A bimetal thermostat, 2.4 × 9 × 4.5 mm high, must feel the heat of a motor's winding yet stay insulated from it, by at least 0.7 mm of solid wall and 5 mm of creepage. This part holds it on the heads of two coils, centred 17.6 mm from the motor's axis with its long side across the radius. Taking the coil heads as zero height, a circuit board lies from 2.0 to 3.6 mm, with a notch 11.4 mm wide whose floor is 15.2 mm from the axis. An insulating rim outside, from radius 21.6 to 22.8 mm, has a notch 3.3 mm wide down to zero. From 7.6 mm up there is a window of 5.6 × 13 mm. A two-pin socket, 4.2 × 6 mm, is potted on top. The winding reaches 150 °C; 8,000 are made yearly.

Solid wall on every live side means a closed cup, open only at the top where the thermostat goes in and is potted. It is moulded in PPS-GF40, which stands 150 °C.

The cup is 4.5 × 11.1 mm outside. Its pocket leaves a 0.9 mm floor toward the coils, thin enough to pass heat, and at least 0.8 mm at the sides after draft. It is 9.5 mm high, so creepage from the board's top is 9.5 − 3.6 + 0.8 = 6.7 mm. That height also leaves room above the thermostat for its leads and the socket's pins.

A foot 14 mm long and 1.85 mm high slips under the board, which is notched only 11.4 mm wide and so holds it down. A 3 mm tab reaches into the rim's notch and fixes the angle. All outer faces taper upward from the sole, where the mould parts.

The part in CadQuery (millimetres):

```python
"""Thermostat holder. The origin is the middle of its sole, on the coil heads and 17.6 mm from the motor's axis; x points outward."""

import cadquery as cq

DRAFT = 1
WINDOW_R = 17.6
PLATE_D = 45.6
SADDLE_H = 2.8
COIL_HEAD = 3.2
COIL_TOP = SADDLE_H + COIL_HEAD
POST_H = 8
RING_PLAY = 0.15
THERMOSTAT = (2.4, 9, 4.5)
HOLDER, HOLDER_CORNER, HOLDER_H, HOLDER_FLOOR, HOLDER_FOOT, HOLDER_TAB, HOLDER_TAB_H = (4.5, 11.1), 1, 9.5, 0.9, 14, 3, 1.2

# it lies on the heads of two coils
holder = (
    cq.Workplane("XY")
    .placeSketch(cq.Sketch().rect(*HOLDER).vertices().fillet(HOLDER_CORNER))
    .extrude(HOLDER_H, taper=DRAFT / 2)
)

# the foot, which the circuit board holds down
foot = (
    cq.Workplane("XY")
    .placeSketch(cq.Sketch().rect(HOLDER[0] - 0.6, HOLDER_FOOT).vertices().fillet(HOLDER_CORNER))
    .extrude(POST_H - COIL_TOP - RING_PLAY, taper=DRAFT)
)

# the tab, which lies in the insulator's notch
tab = (
    cq.Workplane("XY")
    .rect(PLATE_D / 2 - WINDOW_R - 0.2, HOLDER_TAB, centered=(False, True))
    .extrude(HOLDER_TAB_H, taper=DRAFT)
)

pocket = (
    cq.Workplane("XY", origin=(0, 0, HOLDER_FLOOR))
    .placeSketch(cq.Sketch().rect(THERMOSTAT[0] + 0.1, THERMOSTAT[1] + 0.1).vertices().fillet(0.3))
    .extrude(HOLDER_H, taper=-DRAFT / 2)
)

result = holder.union(foot).union(tab).cut(pocket)
```
